This is the arm that swings a quarter turn behind a cabinet's frame and holds the door shut against a 100 N pull. It seats on a flat washer and a 7 mm square (corner radii 1.2 mm) that stands 2.2 mm above the seat, and an M4 screw with a 9 mm washer clamps it. Taken from the seat and the turning axis, the frame's catching face is 2.5 mm further back and its edge 15 mm away, to be overlapped by at least 5 mm when locked and cleared when open, with nothing more than 7.5 mm behind the seat; 300,000 a year, indoors.

The frame's face lies behind the seat, so the arm is cranked back 3.2 mm, which clears the frame by 0.7. A flat arm would need a taller square and push the screw head further back.

The cam is 2.5 mm mild steel, blanked flat, cranked in a form tool, polished and nickel plated. The 7.15 mm square hole is pierced after forming, so it stays true. The metal is 0.3 mm thicker than the square is tall, so the screw clamps it. The crank bends 50° with 2 mm inner radii and starts 4.8 mm from the axis, just outside the washer.

The arm reaches 21 mm, a 6 mm overlap. With 100 N at the tip, the section through the hole sees at most 2,100 / (10.85 × 2.5² / 6) ≈ 186 MPa, below the 235 MPa yield. That needs the 18 mm hub; at the arm's 15 mm width it would be about 257 MPa.

CAD program (FreeCAD, mm):

```python
"""Cam."""

from math import cos, radians, sin, sqrt
import FreeCAD as App
import Part
from FreeCAD import Vector

SQUARE = 7
SQUARE_R = 1.2
SQUARE_HOLE = SQUARE + 0.15
CAM_W, CAM_T, CAM_REACH, CRANK, CAM_EDGE_R = 15, 2.5, 21, 3.2, 0.4  # the edge is rolled by blanking and polishing
CAM_HUB_D = 18
CRANK_Y = 4.8
CRANK_ANGLE = 50
CRANK_R = 2
CRANK_FLAT = (CRANK - (2 * CRANK_R + CAM_T) * (1 - cos(radians(CRANK_ANGLE)))) / sin(radians(CRANK_ANGLE))


def bend(y, z, r):
    """Start, middle and end of a bend about (y, z); a negative r puts it above its centre."""
    angles = (0, radians(CRANK_ANGLE / 2), radians(CRANK_ANGLE))
    return [Vector(-2 * CAM_W, y + r * sin(a), z - r * cos(a)) for a in angles]


def cranked_strip():
    """The cam's section, running past its outline on all sides."""
    c, s = cos(radians(CRANK_ANGLE)), sin(radians(CRANK_ANGLE))
    outer = CRANK_R + CAM_T
    crank_end = CRANK_Y + (outer + CRANK_R) * s + CRANK_FLAT * c
    x = -2 * CAM_W
    lower_1 = bend(CRANK_Y, outer, outer)
    lower_2 = bend(crank_end, CRANK - CRANK_R, -CRANK_R)
    upper_2 = bend(crank_end, CRANK - CRANK_R, -outer)
    upper_1 = bend(CRANK_Y, outer, CRANK_R)
    section = Part.Wire([
        Part.makePolygon([
            upper_1[0],
            Vector(x, -2 * CAM_REACH, CAM_T),
            Vector(x, -2 * CAM_REACH, 0),
            lower_1[0],
        ]),
        Part.Arc(*lower_1).toShape(),
        Part.makeLine(lower_1[2], lower_2[2]),
        Part.Arc(*reversed(lower_2)).toShape(),
        Part.makePolygon([
            lower_2[0],
            Vector(x, 2 * CAM_REACH, CRANK),
            Vector(x, 2 * CAM_REACH, CRANK + CAM_T),
            upper_2[0],
        ]),
        Part.Arc(*upper_2).toShape(),
        Part.makeLine(upper_2[2], upper_1[2]),
        Part.Arc(*reversed(upper_1)).toShape(),
    ])
    return Part.Face(section).extrude(Vector(4 * CAM_W, 0, 0))


def cam_outline(reach=CAM_REACH):
    """The hub is wider than the arm, to make up for its square hole."""
    neck_y = sqrt((CAM_HUB_D / 2) ** 2 - (CAM_W / 2) ** 2)
    neck_right = Vector(CAM_W / 2, neck_y, 0)
    neck_left = Vector(-CAM_W / 2, neck_y, 0)
    tip_right = Vector(CAM_W / 2, reach - CAM_W / 2, 0)
    tip_left = Vector(-CAM_W / 2, reach - CAM_W / 2, 0)
    outline = Part.Wire([
        Part.makeLine(neck_right, tip_right),
        Part.Arc(tip_right, Vector(0, reach, 0), tip_left).toShape(),
        Part.makeLine(tip_left, neck_left),
        Part.Arc(neck_left, Vector(0, -CAM_HUB_D / 2, 0), neck_right).toShape(),
    ])
    solid = Part.Face(outline).extrude(Vector(0, 0, CRANK + CAM_T))
    neck_edges = [edge for edge in solid.Edges if abs(edge.CenterOfMass.y - neck_y) < 1e-4]
    return solid.makeFillet(CAM_T, neck_edges)


def faces_down(face):
    u0, u1, v0, v1 = face.ParameterRange
    return face.normalAt((u0 + u1) / 2, (v0 + v1) / 2).z < -0.1


cam = cranked_strip().common(cam_outline())
rolled_edges = [
    edge
    for face in cam.Faces
    if faces_down(face)
    for edge in face.Edges
    if abs(edge.CenterOfMass.x) > 1 or isinstance(edge.Curve, Part.Circle)
]
cam = cam.makeFillet(CAM_EDGE_R, rolled_edges)

square_hole = Part.makeBox(SQUARE_HOLE, SQUARE_HOLE, CAM_T, Vector(-SQUARE_HOLE / 2, -SQUARE_HOLE / 2, 0))
corners = [edge for edge in square_hole.Edges if abs(edge.CenterOfMass.z - CAM_T / 2) < 1e-4]
square_hole = square_hole.makeFillet(SQUARE_R, corners)

result = cam.cut(square_hole)
Part.show(result)
```
